A tall plastic connector stands through a window in a motor's aluminium rear plate, and the space round it must be closed against dust and chafing. From the window's centre in the plate's rear face, the window is 19.4 x 8.4 mm with R2.5 corners, and narrows by 3° a side through the 3 mm plate. The connector is 15.8 x 4.4 with R0.8 corners, and its centre lies 1 mm nearer the motor's axis. On its outer side, well behind the plate, it has a latch catch 0.8 high and 3.4 wide. The piece goes on from the rear, over that catch, once connector and plate are in place. It sees about 100 °C and no load but vibration. The order is for 20,000 a year.

It has to stretch over a catch and then grip both parts, which calls for rubber; nitrile is moulded to shape in a simple two-part tool.

The plug is 0.15 mm a side larger than the window and has the same 3° taper, so it wedges in as it is pushed home. The hole is 15.65 x 4.25 mm, slightly smaller than the connector, and sits 1 mm off centre to match it. That leaves 3.2 mm of rubber on the outer side, where the catch has to pass, and 1.2 mm on the inner side, which taper to 3.1 and 1.1 mm at the plug's front end. They are squeezed into gaps of 3 and 1 mm at the plate's rear face.

A lip 1 mm wide and 1 mm thick stops against the plate's rear face and sets the depth. There is no lip in front, because nobody can reach that side to pull one through.

The model, in CadQuery:

```python
"""Grommet. Lines the shield's window, and closes it round the phase header."""

import cadquery as cq

CORE_DRAFT = 3
SHIELD_WEB = 3
WINDOW_L, WINDOW_W, WINDOW_CORNER = 19.4, 8.4, 2.5              # for the phase header
WINDOW_R = 26.2
HEADER_R = 25.2
HEADER_L = 15.8
HEADER_W = 4.4
GROMMET_LIP, GROMMET_LIP_T, GROMMET_SQUEEZE = 1, 1, 0.15


def rounded_rect(length, width, radius):
    return cq.Sketch().rect(length, width).vertices().fillet(radius)


lip = (
    cq.Workplane("XY")
    .placeSketch(rounded_rect(WINDOW_L + 2 * GROMMET_LIP, WINDOW_W + 2 * GROMMET_LIP, WINDOW_CORNER + GROMMET_LIP))
    .extrude(GROMMET_LIP_T)
)
plug = (
    cq.Workplane("XY")
    .placeSketch(rounded_rect(WINDOW_L + 2 * GROMMET_SQUEEZE, WINDOW_W + 2 * GROMMET_SQUEEZE, WINDOW_CORNER))
    .extrude(-SHIELD_WEB, taper=CORE_DRAFT)
)
opening = (
    cq.Workplane("XY", origin=(0, HEADER_R - WINDOW_R, GROMMET_LIP_T))
    .placeSketch(rounded_rect(HEADER_L - GROMMET_SQUEEZE, HEADER_W - GROMMET_SQUEEZE, 0.8))
    .extrude(-SHIELD_WEB - GROMMET_LIP_T)
)

result = lip.union(plug).cut(opening)
```
